- Holds a wall roller out from a nose corner of a sludge turning robot, so that the machine slides along walls.
- Datum: the top face of the frame's cross beam, and the flat end of that beam, a 3 mm cap of 40 × 40 mm with 4 mm corners, welded on a tube with 2 mm walls.
- The roller turns about an upright M10 bolt, 62 mm out from the beam's end and on the beam's middle line.
- The roller is 80 mm in diameter and 25 mm high. Its top lies 7 mm below the datum face, its mid-height 19.5 mm below.
- A flat cover lies on the datum face and reaches out over part of this piece, so nothing but the bolt's head may rise over that face.
- Design load, when sliding along a wall: 2,000 N from the wall straight toward the beam, at which the machine slips sideways.
- Damp air with ammonia and hydrogen sulphide.
- 80 a year.

The lug is a short cantilever that the wall tries to bend, because the roller hangs below it. I cut it from 6 mm stainless 316 plate, which suits the air and welds to the beam's end. Its top is level with the beam, leaving 1 mm of play over the roller.

The load acts 16.5 mm below the plate's middle, so the moment is 33 N·m. The weakest section is across the 11 mm bolt hole: 29 × 6² / 6 = 174 mm³, or 190 MPa, and about 200 MPa with the direct push. That is just under the 220 MPa at which 316 yields. A 5 mm plate would reach about 295 MPa.

The sides run straight at the beam's full 40 mm width, for the longest weld, and end in a 20 mm radius about the bolt. On the outer side that outline stays inside the roller's own circle, so the wall always meets the roller first.

The model, in build123d:

```python
"""Roller lug. The bolt's axis is the origin; the underside lies on z = 0, the datum face at z = 6, the beam's capped end at x = 62."""

import math
from build123d import *

TUBE = 40
BEAM_Y = 560  # half of a cross beam
CAP_T, LUG_T = 3, 6
ROLLER_Y = 625
CLEAR = {3: 3.2, 4: 4.5, 5: 5.5, 6: 6.6, 8: 9, 10: 11, 12: 13, 16: 17.5}


def polar(radius, degrees):
    return radius * math.cos(math.radians(degrees)), radius * math.sin(math.radians(degrees))


def tab(radius, length, width):
    """A round end about the origin that widens to a straight foot at x = length."""
    angle = math.degrees(math.atan2(width / 2, length) + math.acos(radius / math.hypot(length, width / 2)))
    x, y = polar(radius, angle)
    with BuildSketch() as outline:
        with BuildLine():
            ThreePointArc((x, y), (-radius, 0), (x, -y))
            Polyline((x, -y), (length, -width / 2), (length, width / 2), (x, y))
        make_face()
    return outline.sketch


cap = CAP_T

with BuildPart() as lug:
    extrude(tab(TUBE / 2, ROLLER_Y - BEAM_Y - cap, TUBE), amount=LUG_T)
    Hole(CLEAR[10] / 2)

result = lug.part
```
